The pilot of an exoskeleton can't feel pressure on the skin, so the plastic band behind the pelvis needs padding. The band is 64 mm high; inside, it is flat for 50 mm each side of the middle and then curves forward at 97 mm radius. Two screws hold it at half its height, 22 mm each side of the middle; with their 18 mm washers they stand 4.9 mm proud. The pilot leans on it with up to about 300 N, for up to an hour at a time, with sweat. One pad is needed a year.

The screw heads set the least thickness. With 10 mm of foam they lie about 5 mm below the surface, in two 19 mm holes that clear the washers, so the pilot stays off the metal as long as the loaded foam keeps more than half its thickness. Soft upholstery foam would go flat. The pad must be closed-cell polyethylene foam of about 30 kg/m³, which gives less than a quarter under the 23 kPa worked out below and doesn't soak up sweat.

The pad is as high as the band, 64 mm, and covers its edges' full height. It follows the flat, then 30° of the curve on each side, and ends in 10 mm straight tips: about 216 mm along its middle. That reaches round the back of the pelvis and spreads 300 N over some 13,300 mm², or 23 kPa. Whether the skin stands this for an hour must be tried with the pilot.

I cut it flat from sheet, then warm it and press it to the curve, with 87 mm inner radius. Formed that way it lies in the band without pulling on its glue. The corners are rounded to 5 mm, so they don't lift.

The model, in FreeCAD:

```python
"""Sacrum pad. The pelvic band's screws lie sunk in it"""

import math
import FreeCAD as App
import Part
from FreeCAD import Vector


def both(*points):
    """Each point and its mirror image across the middle line."""
    return [(s * x, y) for x, y in points for s in (1, -1)]


SHELL_SHEET = 3
BAND_SCREWS = both((22, 118))
BANDS = {"Pelvic": {"z": 118, "width": 64, "half": 150, "r": 100}}
SACRUM_PAD = 10

band = BANDS["Pelvic"]
width = band["width"]
flat = band["half"] - band["r"]
bend = 30
inner = band["r"] - SHELL_SHEET - SACRUM_PAD
end = 10
corner = 5
holes = [(y, z - band["z"], 19) for y, z in BAND_SCREWS]


def at(way, angle, run=0, lift=0, across=0):
    """The place so far round the bend toward +x or -x, then so far straight on, with lift into the sheet."""
    a = math.radians(angle)
    centre = inner + SACRUM_PAD
    r = centre - lift
    x = flat + r * math.sin(a) + run * math.cos(a)
    z = centre - r * math.cos(a) + run * math.sin(a)
    return Vector(way * x, across, z)


# The strip's section, along the underside and back along the top, extruded across its width
edges = []
for lift, way in ((0, 1), (SACRUM_PAD, -1)):
    a, b, c, d, e, f, g, h = [
        at(side * way, angle, run, lift, -width / 2)
        for side, angle, run in (
            (-1, bend, end), (-1, bend, 0), (-1, bend / 2, 0), (-1, 0, 0),
            (1, 0, 0), (1, bend / 2, 0), (1, bend, 0), (1, bend, end),
        )
    ]
    edges += [
        Part.makeLine(a, b),
        Part.Arc(b, c, d).toShape(),
        Part.makeLine(d, e),
        Part.Arc(e, f, g).toShape(),
        Part.makeLine(g, h),
        Part.makeLine(h, at(way, bend, end, SACRUM_PAD - lift, -width / 2)),
    ]

section = Part.Face(Part.Wire(edges))
part = section.extrude(Vector(0, width, 0))

# Rounded corners at both ends
tips = [at(way, bend, end, SACRUM_PAD / 2, side * width / 2) for way in (1, -1) for side in (1, -1)]
part = part.makeFillet(corner, [e for e in part.Edges if any((e.CenterOfMass - tip).Length < 0.01 for tip in tips)])

# Holes for the band's screws
for x, y, d in holes:
    part = part.cut(Part.makeCylinder(d / 2, SACRUM_PAD + 2, Vector(x, y, -1)))

result = part
Part.show(result)
```
